- Floor lining of a shaker tray. Four microplates of up to 200 g each stand on it, circling at 1.5 mm radius and up to 1500 rpm.
- Datum: centre of the tray's floor. Between its lips the tray measures 268 x 184 mm, and the lips rise from the floor with a 2.5 mm inside radius.
- The tray's corners are open: its floor ends there at x±123.5 and y±81.5, with R7 between.
- Each plate is pushed against two lips and stands on a rim only 2 mm wide. It must lie flat.
- Eight screw washers, 10 mm across and 2.5 mm high, stand on the floor: at x±100, y±68, and on both axes at 40 mm radius.
- Four post collars, 7 mm across and 2.5 mm high, stand on both axes at 28.5 mm radius.
- 1,000 a year. Spills and 70% ethanol; 5 to 40 °C.

The plate's rim decides the edge. It is 2 mm wide and lies against the lip, right over the 2.5 mm bend. A mat that stopped where the bend starts would leave the outer rims unsupported. So this one runs to 0.25 mm from the lips, and 1.75 mm of rim rests on it.

To get there, its four lower edges are bevelled by 1.25 mm and lie on the bends. At 2.5 mm thick, its top is level with the end of the bend, with the washers and with the collars, so the plates lie flat.

EPDM grips the plates; ethanol needs testing. It comes as adhesive-backed sheet, cut on a steel-rule die, which is cheap enough for 1,000 a year; the bevel is skived afterwards on a router.

The holes are 0.25 mm smaller than what stands in them, 9.75 and 6.75 mm, so the rubber closes tightly round washers and collars. The corners follow the tray's open ones.

The part in OpenSCAD (millimetres):

```openscad
// Mat.

$fn = 96;

LEG_X = 100;
MOUNT_Y = 68;
MOUNTS = [for (side = [-1, 1], end = [-1, 1]) [side * LEG_X, end * MOUNT_Y]];
TRAY_INSIDE = [268, 184];  // four SBS plates, 127.76 x 85.48, each sprung into a corner
TRAY_T = 2.5;
TRAY_R = 2.5;
NOTCH = 13;
NOTCH_R = 7;
// its bevelled edge lies on the lips' bends, and its top clears them
MAT_T = TRAY_R;
MAT_GAP = 0.25;
MAT_BEVEL = 1.25;
// a washer brings each screw's head flush with the mat, which closes tightly round it
SEAT_WASHER = 10;
MAT_GRIP = 0.25;
POST_R = 28.5;
POST_COLLAR = 7;
HUB_SCREW_R = 40;
TRAY_X = TRAY_INSIDE[0] / 2 + TRAY_T;
TRAY_Y = TRAY_INSIDE[1] / 2 + TRAY_T;
DIAMOND = [[1, 0], [0, 1], [-1, 0], [0, -1]];
POSTS = POST_R * DIAMOND;
HUB_SCREWS = HUB_SCREW_R * DIAMOND;
eps = 0.01;

// Circles of one diameter at their places.
module holes(d, places) {
    for (p = places)
        translate(p) circle(d = d);
}

// A plate with its bottom edges bevelled.
module bevelled_plate(x, y, t, bevel) {
    hull() {
        translate([bevel - x / 2, bevel - y / 2, 0])
            cube([x - 2 * bevel, y - 2 * bevel, t]);
        translate([-x / 2, -y / 2, bevel])
            cube([x, y, t - bevel]);
    }
}

module mat() {
    difference() {
        bevelled_plate(TRAY_INSIDE[0] - 2 * MAT_GAP, TRAY_INSIDE[1] - 2 * MAT_GAP, MAT_T, MAT_BEVEL);
        translate([0, 0, -eps])
            linear_extrude(MAT_T + 2 * eps) {
                for (x = [-TRAY_X, TRAY_X], y = [-TRAY_Y, TRAY_Y])
                    translate([x, y])
                        offset(r = NOTCH_R)
                            square(2 * (NOTCH - NOTCH_R), center = true);
                holes(SEAT_WASHER - MAT_GRIP, concat(MOUNTS, HUB_SCREWS));
                holes(POST_COLLAR - MAT_GRIP, POSTS);
            }
    }
}

mat();
```
